A folding clothes rack stands on two leaning legs, hinged together at the top. This piece is one whole leg: two uprights and the floor bar that joins them. Distances run down the leg from the top axle.

- Upright centre lines: 323.5 mm either side of the middle, 12 mm beside the axle. Floor bar centre line: 1,304 mm down.
- Each top end enters a round socket, 16.3 mm across, and stops at 25 mm. A 4 mm rivet crosses it at 49 mm.
- Coated 4.14 mm wire ends turn in the inner faces at 140, 444, 541 and 880 mm. Those at 140 and 541 mm end in flats 7.8 x 1.6 mm, which must go in at one angle and then stay in.
- Stop pegs with 5.5 mm stems push into the inner faces at 320 and 677 mm.
- A plastic foot covers each lower corner; its peg, about 3.5 mm thick, enters that corner on the diagonal.
- Load: 65 N up at each foot, with the leg leaning 13.5 degrees.
- Wet washing drips on it. 150,000 a year.

One length of S235 steel tube, 16 x 1 mm, makes the whole U with two rotary-draw bends. It is powder coated against the damp and fits the 16.3 mm sockets with its coat on. Both bends have a centre-line radius of 48 mm, three tube diameters, so one tool serves.

Taken as a free lever from the foot to the top wire pivot, an upright sees 65 N x sin 13.5° x 1,164 mm = 17,700 N·mm. On 166 mm³ that is 106 MPa, well under yield.

The pivot holes are 4.7 mm and go through the inner wall only, on the neutral axis of that bending. At 140 and 541 mm, two 3.7 mm notches lengthen the hole to 8.9 mm along the tube. The flats pass when they lie along the leg, and lock behind the wall when turned.

The peg holes are 5.8 mm, and each bend has a 4.2 mm hole for its foot. Water that enters at the pivots leaves by a 3 mm hole under the floor bar.

CAD program (CadQuery, mm):

```python
"""Right leg."""

from math import sqrt
import cadquery as cq

TUBE, TUBE_BEND = 16, 48
TUBE_WALL = 1
LEG_OFFSET = 12  # a leg passes beside the axle, so that the closed legs lie side by side
LEG_Y, LEG_END = 323.5, 1304
LEG_TOP = 25
RIVET_AT, TOP_STRUT_AT, WING_AT, MIDDLE_STRUT_AT, SHELF_AT = 49, 140, 444, 541, 880
BUTTONS_AT = (320, 677)
PIVOT_HOLE = 4.7
NOTCH, NOTCH_AT = 3.7, 2.6  # two notches along the tube make a strut's hole a keyhole
DRAIN = 3  # under the middle of each floor bar
RIVET = 4
RIVET_HOLE = RIVET + 0.3
PEG_HOLE = 4.2
BEND_APEX = TUBE_BEND * (sqrt(2) - 1)
BUTTON = 5.5
STEM_HOLE = BUTTON + 0.3
INNER_HOLES = [
    *[(s, PIVOT_HOLE) for s in (TOP_STRUT_AT, WING_AT, MIDDLE_STRUT_AT, SHELF_AT)],
    *[(s + way * NOTCH_AT, NOTCH) for s in (TOP_STRUT_AT, MIDDLE_STRUT_AT) for way in (1, -1)],
    *[(s, STEM_HOLE) for s in BUTTONS_AT],
]
CORNERS = [
    cq.Plane(origin=(LEG_OFFSET, way * LEG_Y, -LEG_END), xDir=(1, 0, 0), normal=(0, -way, 1))
    for way in (1, -1)
]


def leg_path():
    return (
        cq.Workplane("YZ", origin=(LEG_OFFSET, 0, 0))
        .moveTo(-LEG_Y, -LEG_TOP)
        .lineTo(-LEG_Y, TUBE_BEND - LEG_END)
        .tangentArcPoint((TUBE_BEND, -TUBE_BEND))
        .lineTo(LEG_Y - TUBE_BEND, -LEG_END)
        .tangentArcPoint((TUBE_BEND, TUBE_BEND))
        .lineTo(LEG_Y, -LEG_TOP)
        .wire()
    )


leg = (
    cq.Workplane("XY", origin=(LEG_OFFSET, -LEG_Y, -LEG_TOP))
    .circle(TUBE / 2)
    .circle(TUBE / 2 - TUBE_WALL)
    .sweep(leg_path())
)
for station, d in INNER_HOLES:
    leg = leg.cut(
        cq.Workplane("XZ").moveTo(LEG_OFFSET, -station).circle(d / 2).extrude(LEG_Y, both=True)
    )
leg = leg.cut(
    cq.Workplane("XZ")
    .moveTo(LEG_OFFSET, -RIVET_AT)
    .circle(RIVET_HOLE / 2)
    .extrude(LEG_Y + TUBE, both=True)
)
leg = leg.cut(
    cq.Workplane("XY", origin=(LEG_OFFSET, 0, -TUBE / 2 - LEG_END))
    .circle(DRAIN / 2)
    .extrude(TUBE / 4, both=True)
)
for corner in CORNERS:  # for the pegs of the feet
    leg = leg.cut(cq.Workplane(corner).circle(PEG_HOLE / 2).extrude(BEND_APEX, both=True))

result = leg
```
